The trousers of a life-size figure need something to hang on at the hip, and to hold them out in a body shape.

Origin: the figure's vertical axis, at the top of its hip plate; y is forward. The support lies level, its centre line 37.8 mm up. Two 6 mm upright wire legs meet it from below at x = ±136, y = 0. The trousers at that height are an oval of 303 x 211 mm inside. They are tied on by 16 mm wide cloth tabs, 0.5 mm thick, at the middle of front and back, where the cloth should lie close.

Keep clear of a sensor whose top is 33 mm above the plate, at y = 87 to 101, and of a drive cover 31 mm high nearer the axis. Allow 5 N of cloth weight and tugging at front and at back. It is used indoors; we build 8,000 a year.

A closed ring of 5 mm steel wire follows the body shape and leaves the middle open for the drive. The wire is rolled to an oval and butt welded at the middle of the front, with a 0.4 mm gap for the weld.

The centre line is 272 mm long and 205 wide. Front and back then reach 105 mm from the axis, which leaves just the 0.5 mm of the tab under the cloth. The ends pass over the legs at ±136, with 13 mm of air to the cloth at the sides.

The oval has only two radii, 80 mm at the ends and about 161 on the flanks, so the rolls need two settings. The ring's underside is 35.3 mm above the plate and clears the sensor by about 2 mm.

Half of each 5 N goes to either side: 2.5 N on a lever of 170 mm to the leg, or at most 35 MPa in the wire.

CAD program (CadQuery, mm):

```python
"""Hip hoop. Its centre line lies at z = 0, which is 37.8 mm above the top of the hip plate."""

import math
import cadquery as cq

CLOTH = 0.5  # thickness of the trousers' cloth, and of the tabs
HIP_DEEP = 106
WELD_GAP = 0.4  # at the butt weld of a closed ring
HOOP_WIRE = 5
HOOP_INSET = HOOP_WIRE / 2 + 2 * CLOTH
HIP_HOOP = (136, HIP_DEEP - HOOP_INSET, 80)  # half length, half width and end radius of its centre line


def polar(radius, angle, about=(0, 0)):
    return about[0] + radius * math.cos(math.radians(angle)), about[1] + radius * math.sin(math.radians(angle))


def oval(long, wide, end):
    """The radius of an oval's flanks, and the angle that each end turns through, to either side of the long axis."""
    flank = ((long - end) ** 2 + wide ** 2 - end ** 2) / (2 * (wide - end))
    return flank, math.degrees(math.atan2(flank - wide, long - end))


def oval_arcs(long, wide, end):
    """Radius, centre, first and last angle of each arc, from the butt weld in the middle of the front flank."""
    flank, angle = oval(long, wide, end)
    turn = math.degrees(WELD_GAP / 2 / flank)
    return [
        (flank, (0, wide - flank), 90 + turn, 180 - angle),
        (end, (end - long, 0), 180 - angle, 180 + angle),
        (flank, (0, flank - wide), 180 + angle, 360 - angle),
        (end, (long - end, 0), -angle, angle),
        (flank, (0, wide - flank), angle, 90 - turn),
    ]


arcs = oval_arcs(*HIP_HOOP)
radius, centre, first, _ = arcs[0]
start, heading = polar(radius, first, centre), polar(1, first + 90)

path = cq.Workplane("XY").moveTo(*start)
for radius, centre, first, last in arcs:
    path = path.threePointArc(polar(radius, (first + last) / 2, centre), polar(radius, last, centre))

result = (
    cq.Workplane(cq.Plane(origin=(*start, 0), xDir=(0, 0, 1), normal=(*heading, 0)))
    .circle(HOOP_WIRE / 2)
    .sweep(path)
)
```
